The touch screen on top of a delivery robot slopes toward the user, 30° from level. This piece holds the screen and its surrounding bezel above the head plate.
- Mounting plane: its centre is 69 above the head plate. In the plane, from that centre, x runs right and y up the slope.
- Screen: M3 bosses at (±90, ±55). Its rear housing and plugs need free access over x ±50, y −25 to 35.
- Bezel: bosses for 3.5 mm tapping screws at (±128, ±45). Its edge lies all round on the rim of the robot's shells, 10 above the mounting plane.
- Head plate: M4 nuts at x ±30 and ±80, 135 behind the plane's centre measured level. The screws are driven from above with the screen in place.
- A computer, 112 by 76 and 31 high, stands under the screen. Its cables come from behind through a 44 mm grommet, centred 50 above the head plate.
- A guest presses with 50 N on the screen's lower edge, 74 below centre.
- 2,000 a year.

One strip of 2 mm aluminium does this with two bends. The sloping panel takes screen and bezel. At its upper edge the sheet turns down by 120° into an upright leg, then back into a level foot. The foot runs rearward until its four screws lie behind the screen, where a key reaches them from above. The leg stands behind the computer and has the 44 mm hole for its cables.

The panel has a window of 120 by 80 for the screen's housing, which leaves 90 mm of width beside it. Near the window's upper end, 109 mm from the finger, 50 N gives 5,450/60 = 91 MPa. A press on a corner also needs the screen's stiffness. 5052-H32 yields at about 160, and it bends at a radius of 2 mm without cracking.

With the screen on it the strip is strong enough, but too soft. Its leg, 103 long and 190 wide, would turn by 6,650 × 103/(70,000 × 127) = 0.077 rad, and the finger, 133 mm away, would sink by about 10 mm. So the bezel has to rest on the shells' rim, which takes up the press.

Four ears reach out to the bezel's screws, so the panel itself stays 210 wide.

The model, in CadQuery:

```python
"""Display bracket, drawn with its panel level: the origin lies on the panel's underside, 2 below the mounting plane's centre.

FACE and the heights are the robot's: z counts from the ground, and the front is -Y. Of BODY only the last number, the screen's slope, is used.
"""

import math
import cadquery as cq

BODY = [(226, 213, -249, 246, 2.0, 2.45, 0), (424, 206, -242, 250, 2.05, 2.4, 0), (530, 202, -238, 251, 2.1, 2.35, 0),
        (627, 197, -233, 246, 2.15, 2.35, 0), (730, 191, -227, 232, 2.2, 2.35, 2), (810, 183, -222, 208, 2.3, 2.4, 8),
        (870, 175, -218, 172, 2.45, 2.45, 16), (915, 167, -212, 116, 2.55, 2.55, 24), (947.3, 160, -202, 49, 2.65, 2.65, 30)]
tilt = BODY[-1][6]
slope = math.radians(tilt)
FACE = cq.Plane((0, -76.5, 932), (1, 0, 0), (0, -math.sin(slope), math.cos(slope)))
SHEET_T = 3
HEAD_Z = 851
HEAD_TOP = HEAD_Z + SHEET_T
DISPLAY_SCREW = (90, 55)
BEZEL_SCREW = (128, 45)
BRACKET_W = -10
BRACKET_T = 2
BRACKET_EDGE, WAY_Z, WAY_D = 80, 904, 44  # where the bracket bends down, and the cable way in its leg
BRACKET_FEET = [(x, 64) for x in (-80, -30, 30, 80)]

BRACKET = cq.Plane(FACE.toWorldCoords((0, 0, BRACKET_W - BRACKET_T)), FACE.xDir, FACE.zDir)
BRACKET_BEND = BRACKET.toWorldCoords((0, BRACKET_EDGE + BRACKET_T, -BRACKET_T))

t, edge = BRACKET_T, BRACKET_EDGE
drop = BRACKET_BEND.z - HEAD_TOP - 2 * t


def holes(d, x, y):
    """Four round cutters, mirrored both ways about the origin."""
    return cq.Workplane("XY").rarray(2 * x, 2 * y, 2, 2).circle(d / 2).extrude(t)


# The panel, with an ear at each bezel screw
ears = (
    cq.Workplane("XY")
    .rarray(1, 2 * BEZEL_SCREW[1], 1, 2)
    .rect(2 * (BEZEL_SCREW[0] + 8), 20)
    .extrude(t)
    .edges("|Z").fillet(4)
)
window = cq.Workplane("XY").center(0, 5).rect(120, 80).extrude(t).edges("|Z").fillet(10)
panel = (
    cq.Workplane("XY")
    .center(0, (edge - 66) / 2)
    .rect(210, edge + 66)
    .extrude(t)
    .edges("|Z").fillet(4)
    .union(ears)
    .cut(window)
    .cut(holes(3.4, *DISPLAY_SCREW))
    .cut(holes(3.9, *BEZEL_SCREW))
)

# The leg and foot, drawn upright as they stand in the robot, about the centre of the upper bend
flange = (
    cq.Workplane("YZ", origin=(0, BRACKET_BEND.y, BRACKET_BEND.z))
    .moveTo(3 * t + 66, -drop - 2 * t)
    .vLine(t)
    .hLine(-66)
    .tangentArcPoint((-t, t))
    .vLine(drop)
    .tangentArcPoint((-2 * t * math.sin(slope), 2 * t * math.cos(slope)), relative=False)
    .polarLine(t, 180 + tilt)
    .polarLine(t, tilt - 90)
    .polarLine(t, tilt)
    .tangentArcPoint((t, 0), relative=False)
    .vLine(-drop)
    .tangentArcPoint((2 * t, -2 * t))
    .close()
    .extrude(190 / 2, both=True)
)
feet = cq.Workplane("XY", origin=(0, 0, HEAD_TOP - 1)).pushPoints(BRACKET_FEET).circle(4.5 / 2).extrude(4)
cable_way = (
    cq.Workplane("XZ", origin=(0, BRACKET_BEND.y + 2 * t + 1, WAY_Z))
    .circle(WAY_D / 2)
    .extrude(t + 2)
)
flange = flange.cut(feet).cut(cable_way)

result = panel.union(cq.Workplane(obj=flange.val().moved(cq.Location(BRACKET).inverse)))
```
